Five robots a year each need a carrier for their computers, built up on the bench and dropped in from above.

Datum: robot's middle, front at negative y, z from the ground. Two slotted rails run lengthwise at x = ±199.5, tops at z = 210, inner faces at ±189.5. M3 nuts slide in their slots. Crossbars and posts limit the way in to between y = −122 and −255.

It carries, with M3 screws from below:
- a computer 117 × 112 mm, holes 95 × 90, and one 105 × 105 mm, holes 86 × 86, both on 8 mm rubber mounts;
- an adapter 60 × 110 mm and a hub 34 × 110 mm, each with two holes 60 mm apart.

Together they weigh 1.4 kg, and bumps reach 2 g. An air duct hangs underneath, its mouth open from x = −42 to 42 and y = −242 to −155. Its M3 screws come up at x = ±52, y = −190. The duct's air must reach both computers.

The four units add up to 316 mm side by side, so they fit in one row between the rails. A flat plate with folded edges is enough for 28 N at 2 g. I laser-cut it from 2 mm 5052-H32, which folds without cracking at a 2 mm inside radius.

The plate is 128 mm long in a 133 mm way in, so it lifts straight out. Its front and rear edges fold down as 18 mm lips, which stiffen the span between the rails. The lipped part is 372 mm wide and passes between the rails with 3.5 mm each side. Flat ears reach out to x = ±208 and lie on the rails, with two M3 holes each.

An 80 × 68 mm opening sits over the duct's mouth, under the inner edges of both computers. Their 8 mm mounts leave a gap for the air to spread. Two 4.2 mm holes take clinch nuts for the duct's screws, which can then be driven from below alone.

CAD program (build123d, mm):

```python
"""Computer tray. The origin is the middle of the plate's underside, at x = 0, y = -188, z = 210 on the robot."""

from build123d import *

PROFILE = 20
SIDE_X = 211.5
SHEET_T = 2
POST_X = SIDE_X - SHEET_T - PROFILE / 2
DUCT_EAR_X = 52
DUCT_EAR_Y = -190
TRAY_VENT = (80, 68)  # under the computers
TRAY_X, TRAY_Y, TRAY_L, TRAY_LIP, EAR_X, EAR_SPAN = 186, 188, 128, 18, 208, (132, 244)  # they lift out between the crossbars
TRAY_SCREW_YS = (147, 230)
DAMPER_H = 8
CASES = {
    "Battery": ((200, 130, 75), [], {"plus": (-79, 52), "minus": (-91, 52), "charge": (-85, 32)}),
    "Wheel driver": ((97, 130, 31), [(x, y) for x in (-40, 40) for y in (-70, 70)],
                     {"A": (0, -43), "B": (0, 43), "plus": (-22, -8), "minus": (-22, 8), "bus in": (24, 8), "bus out": (24, -8),
                      "brake in": (24, 22), "brake out": (24, -22)}),
    "Brake chopper": ((56, 80, 28), [(0, -46), (0, 46)], {"plus": (14, -8), "minus": (14, 8)}),
    "Converter": ((64, 74, 32), [(0, -43), (0, 43)], {"in": (0, 26), "out 1": (-20, -26), "out 2": (0, -26), "out 3": (20, -26)}),
    "Small converter": ((40, 46, 20), [(0, -29), (0, 29)], {"in": (0, -14), "out": (0, 14)}),
    "Contactor": ((44, 44, 50), [(0, -28), (0, 28)], {"in": (-12, 0), "out": (12, 0), "coil": (0, 13)}),
    "Main computer": ((117, 112, 51), [(x, y) for x in (-47.5, 47.5) for y in (-45, 45)],
                      {"power": (48, 56), "net": (30, 56), "hub": (13, 56), "depth 1": (-10, 56), "board": (-29, 56), "depth 2": (-48, 56)}),
    "Image computer": ((105, 105, 65), [(x, y) for x in (-43, 43) for y in (-43, 43)], {"power": (35, 52.5), "net": (5, 52.5), "cameras": (-30, 52.5)}),
    "Camera adapter": ((60, 110, 14), [(0, -30), (0, 30)], {**{k: (0, 14 * k - 45) for k in range(6)}, "out": (0, 44)}),
    "USB hub": ((34, 110, 18), [(0, -30), (0, 30)], {"gnss": (0, -44), "track 1": (0, -22), "track 2": (0, 0), "up": (0, 22), "power": (0, 44)}),
    "Fuse box": ((70, 120, 26), [(0, -35), (0, 35)],
                 {"plus": (-18, 32), "minus": (18, 32), "drive": (-24, -50), "return 1": (-8, -50), "return 2": (8, -50), "return 3": (24, -50),
                  "19 V": (-26, -20), "12 V": (-26, 0), "5 V": (26, -20), "sense": (26, 0), "charge out": (-26, 16), "charge in": (26, 16)}),
    "Network switch": ((90, 56, 24), [(-30, 0), (30, 0)], {"main": (-30, -14), "image": (-10, -14), "lidar": (10, 14), "power": (30, -14)}),
    "LiDAR interface": ((90, 56, 28), [(-30, 0), (30, 0)], {"sensor": (-30, 14), "net": (10, 14), "power": (32, 0)}),
}
BOARD_Y = 180
BOARD_HOLES = [(x, y) for x in (-65, 65) for y in (-43, 43)]
CLEAR = {3: 3.4, 4: 4.5, 5: 5.5, 6: 6.6, 8: 9}  # clearance holes
CUT = Mode.SUBTRACT


def slab(x, y, z, mode=Mode.ADD, on=Plane.XY):
    """A box between limits."""
    with Locations(on.location * Pos(sum(x) / 2, sum(y) / 2, sum(z) / 2)):
        Box(*(abs(b - a) for a, b in (x, y, z)), mode=mode)


def pins(d, z, spots=((0, 0),), mode=Mode.ADD, on=Plane.XY):
    """Cylinders between two heights."""
    with Locations(*[on.location * Pos(x, y, sum(z) / 2) for x, y in spots]):
        Cylinder(d / 2, abs(z[1] - z[0]), mode=mode)


def holes(d, z, spots=((0, 0),), on=Plane.XY):
    pins(d, z, spots, CUT, on)


def span(size):
    return -size / 2, size / 2


def outline(points, on=Plane.XY, rounds=None):
    """A polygon; rounds gives the radius of each corner that has one."""
    with BuildSketch(on) as sketch:
        with BuildLine():
            Polyline(*points, close=True)
        make_face()
        for k, radius in (rounds or {}).items():
            fillet(sketch.vertices().sort_by_distance((*points[k], 0))[0], radius)
    return sketch.sketch


def rounded(width, height, radius, on=Plane.XY):
    with BuildSketch(on) as sketch:
        SlotOverall(width, height) if 2 * radius >= height else RectangleRounded(width, height, radius)
    return sketch.sketch


def inset(points, by):
    """An open polyline moved to its right, with mitred corners."""
    ways = [(Vector(b) - Vector(a)).normalized() for a, b in zip(points, points[1:])]
    normals = [Vector(w.Y, -w.X) for w in (ways[0], *ways, ways[-1])]
    moved = [Vector(p) + (m + n) * (by / (1 + m.dot(n))) for p, m, n in zip(points, normals, normals[1:])]
    return [(p.X, p.Y) for p in moved]


def folded(middle, t, on):
    """The section of a sheet along its middle line, bent to an inside radius of one thickness."""
    rounds, last = {}, 2 * len(middle) - 1
    for k in range(1, len(middle) - 1):
        a, b, c = map(Vector, middle[k - 1:k + 2])
        left = (b - a).cross(c - b).Z > 0
        rounds[k], rounds[last - k] = (2 * t, t) if left else (t, 2 * t)
    return outline(inset(middle, t / 2) + inset(middle, -t / 2)[::-1], on, rounds)


ON_TRAYS = {  # name: x, y, and the height of its dampers
    "Main computer": (75, -190, DAMPER_H), "Image computer": (-50, -190, DAMPER_H), "Camera adapter": (-152, -180, 0), "USB hub": (162, -180, 0),
    "Fuse box": (-135, 188, 0), "Network switch": (132, 156, 0), "LiDAR interface": (132, 220, 0)}
DUCT_EARS = [(-DUCT_EAR_X, DUCT_EAR_Y), (DUCT_EAR_X, DUCT_EAR_Y)]


def tray_holes(end):
    """Holes of the front (-1) or rear (1) tray, about its own middle."""
    units = [(x + dx, y + dy - end * TRAY_Y) for name, (x, y, _) in ON_TRAYS.items() if y * end > 0 for dx, dy in CASES[name][1]]
    ears = [(side * POST_X, end * (y - TRAY_Y)) for side in (1, -1) for y in TRAY_SCREW_YS]
    pressed = [(x, y + BOARD_Y - TRAY_Y) for x, y in BOARD_HOLES] if end > 0 else [(x, y + TRAY_Y) for x, y in DUCT_EARS]
    return {CLEAR[3]: units + ears, 4.2: pressed}


def tray_vent():
    return rounded(*TRAY_VENT, 5, Plane((0, DUCT_EAR_Y + TRAY_Y, 0)))


TRAY_SECTION = [(-TRAY_L / 2 + SHEET_T / 2, SHEET_T - TRAY_LIP), (-TRAY_L / 2 + SHEET_T / 2, SHEET_T / 2),
                (TRAY_L / 2 - SHEET_T / 2, SHEET_T / 2), (TRAY_L / 2 - SHEET_T / 2, SHEET_T - TRAY_LIP)]
end = -1

with BuildPart() as part:
    extrude(folded(TRAY_SECTION, SHEET_T, Plane.YZ), amount=TRAY_X, both=True)
    slab(span(2 * EAR_X), [end * (y - TRAY_Y) for y in EAR_SPAN], (0, SHEET_T))
    for d, spots in tray_holes(end).items():
        holes(d, (0, SHEET_T), spots)
    if end < 0:
        extrude(tray_vent(), amount=SHEET_T, mode=CUT)

result = part.part
```
